- Carries one upright guide rail on the column of a welding manipulator. Two per machine, 60 a year.
- Datum: the rail's lower end, on its centre line and base.
- Column: steel tube 180 square, wall 10, corner radius 15, warped by welding. The rail's centre line is 70 mm from the column's.
- Rail: 28 wide, 1500 long, 19 M8 screws at 80 pitch, the first 30 mm up. They reach 16 mm below its base.
- Runner blocks, 60 wide, pass 6 mm above the rail's base.
- End stop: 25 wide, from 0 to 100 mm below the datum, with M8 screws at 15, 50 and 85 mm. They reach 20 mm deep.
- Loads: 1.5 kN sideways from each of two blocks 310 mm apart; up to 6 kN downward on the stop.
- Room: the rail's base may stand up to 30 mm off the column.

A rail copies whatever it is screwed to, and a welded tube isn't straight enough. I weld on a sawn S235 flat bar and mill the rail's bed afterwards, so welding distortion is cut away. The bar's outer edge is flush with the column's side, so its last 15 mm hang over the rounded corner and a plain fillet has nothing to land on. Along that edge the weld goes into the groove between bar and corner, filled until it is 5 mm high.

The bar is 40 mm wide and 22 mm thick under the rail. The thickness comes from the stop's screws: they go 20 mm deep and must not reach the column's wall.

Along one edge I leave a shoulder 6 mm wide and 3 mm high. The fitter pushes the rail against it before tightening, and it backs the rail against side load from one direction. The blocks run 6 mm above the bed, so they clear it by 3 mm. The other side is open, which lets the cutter run out.

The bar is 1604 mm long: rail, stop, and 2 mm beyond each. Rail and stop thus share one bed. All 22 threads are cut after milling.

The stop's three holes go through the bar and on into the column's wall. If they ended at the wall, 22 mm down, the drill's point would take 2 mm of that and the tap's lead 2.5 mm, which would leave 17.5 mm of thread for screws that go 20 mm deep. They would bottom before they clamp the stop. So these three are drilled 27 mm deep to the point, 5 mm into the 10 mm wall, and tapped with 22 mm of full thread. Those last 5 mm are in the column, so I ask its designer to add them to the welded column's drawing: three blind holes behind each bar, drilled through the bar after milling.

The part in CadQuery (millimetres):

```python
"""Lift seat. x runs up the rail from the middle of its length, so the brief's datum is at x = -750; z = 0 is the rail's base, and z points away from the column."""

import math
import cadquery as cq


def row(count, pitch):
    return [(k - (count - 1) / 2) * pitch for k in range(count)]


RAIL_30 = dict(w=28, pitch=80, screw=8)
LIFT_SEAT = dict(w=40, t=22, shoulder=3)
LIFT_STOP = dict(l=100, screws=row(3, 35), ends=(-1,))
LIFT_RAIL_L = 1500


def rail_holes(rail, length):
    return [(x, 0) for x in row(math.ceil(length / rail["pitch"]), rail["pitch"])]


def stop_holes(stop, length):
    return [(side * (length + stop["l"]) / 2 + x, 0) for side in stop["ends"] for x in stop["screws"]]


rail = RAIL_30
seat = LIFT_SEAT
length = LIFT_RAIL_L
stop = LIFT_STOP

ends = [side * (length / 2 + stop["l"] * (side in stop["ends"]) + 2) for side in (-1, 1)]

result = (
    cq.Workplane("YZ", origin=(ends[0], 0, 0))
    .polyline([
        (-seat["w"] / 2, -seat["t"]),
        (seat["w"] / 2, -seat["t"]),
        (seat["w"] / 2, 0),
        (-rail["w"] / 2, 0),
        (-rail["w"] / 2, seat["shoulder"]),
        (-seat["w"] / 2, seat["shoulder"]),
    ])
    .close()
    .extrude(ends[1] - ends[0])
    # The stop's three holes run on 5 into the column's wall, which is drilled through them after welding
    .copyWorkplane(cq.Workplane("XY"))
    .pushPoints(rail_holes(rail, length) + stop_holes(stop, length))
    .hole(rail["screw"], seat["t"])
)
```
